Four of these legs carry a spraying drone on its skids and hang its tank from the body. Each leans 17.5° outward.

Datum: the skid's axis, measured up along the leg. The skid joint has a 16.2 mm socket with its floor at 11.5 mm and an M3 cross bolt at 26 mm. A brace joint slides over the leg, with an M3 bolt at 94 mm. Both bolts lie in the plane of the lean. A tank bracket, bored 16.1 mm, has an M4 bolt at 352.7 mm; the battery plate ties the four legs' brackets together. The body's socket, also 16.1 mm, has its floor at 473.7 mm and an M4 bolt at 459.7 mm. These two bolts stand square to the lean.

The full machine standing on one skid puts 140 N, vertical, on each of its two legs; a hard landing may triple that. Mud, spray and washing are daily. 1,200 a year.

Sockets at both ends and sliding joints between them ask for a plain round tube. It is drawn 6061-T6, 16 mm across with a 1.5 mm wall, sawn to 461.2 mm, cross-drilled in a jig and anodised.

The lean turns part of the load into bending. Ignoring any help from the brace, 140 N x sin 17.5° x 353 mm = 14.9 N m at the tank bracket. Divided by the tube's 227 mm³ this is 65 MPa, about a quarter of yield, so three times the load still stays below it. The peak lies there because the battery plate holds the brackets sideways. Without that hold the lever would reach the mouth of the body's socket, 446 mm up: 18.8 N m and 83 MPa. Three times that is 248 MPa, and drawn T6 tube is only guaranteed to 240 MPa before it yields, so in a hard landing the leg needs the plate's hold.

The length leaves 0.5 mm to each socket's floor, so the cross bolts set the leg's place and not the saw cut. From the lower end the holes lie at 14, 82, 340.7 and 447.7 mm. They are 3.2 mm for the M3 bolts and 4.2 mm for the M4, and the upper pair is turned 90° from the lower.

The model, in FreeCAD:

```python
"""Strut: the leg, laid along x. x = 0 is its lower end, 12 mm up the leg from the skid's axis."""

import math
import FreeCAD as App
import Part
from FreeCAD import Vector

ARM_Z = 505
PLATE_T = 3
PLATE_GAP = 40
PLATE_OUT = PLATE_GAP / 2 + PLATE_T
TUBE_WALL = 1.5
SKID_Z = 14
SKID_D = 18
LEAN = 17.5
STRUT_D = 16
BRACE_UP = 94
TEE_FLOOR = 2.5
END_GAP = 0.5  # the cross bolts place each sawn tube, clear of its socket's floor
SKID_TEE = (SKID_D, 28, STRUT_D, 36, (26,))
COS = math.cos(math.radians(LEAN))
SEAT_ROOF = 17
SEAT_DEPTH = 28
SEAT_UP = (ARM_Z - PLATE_OUT - SKID_Z) / COS
STRUT_START, STRUT_END = SKID_D / 2 + TEE_FLOOR + END_GAP, SEAT_UP - SEAT_ROOF - END_GAP
TANK_TOP = 335
TRAY_T = 3
TRAY_TOP = TANK_TOP + TRAY_T
BRACKET_BOLT = 13
BRACKET_UP = (TRAY_TOP - SKID_Z) / COS


def tube(d, length):
    """A drawn tube along x from 0."""
    outer = Part.makeCylinder(d / 2, length, Vector(0, 0, 0), Vector(1, 0, 0))
    bore = Part.makeCylinder(d / 2 - TUBE_WALL, length, Vector(0, 0, 0), Vector(1, 0, 0))
    return outer.cut(bore)


TUBE_HOLE = 3.2
SEAT_BOLT = SEAT_DEPTH / 2
STRUT_BOLT_UP = (BRACKET_UP + BRACKET_BOLT, SEAT_UP - SEAT_ROOF - SEAT_BOLT)
STRUT_HOLES = [(SKID_TEE[4][0] - STRUT_START, 0, TUBE_HOLE), (BRACE_UP - STRUT_START, 0, TUBE_HOLE), *[(up - STRUT_START, 90, 4.2) for up in STRUT_BOLT_UP]]
d = STRUT_D
length = STRUT_END - STRUT_START
cross_holes = STRUT_HOLES

piece = tube(d, length)
for x, turn, hole in cross_holes:
    axis = App.Rotation(Vector(1, 0, 0), turn).multVec(Vector(0, 0, 1))
    piece = piece.cut(Part.makeCylinder(hole / 2, 2 * d, Vector(x, 0, 0) - axis * d, axis))

result = piece
Part.show(result)
```
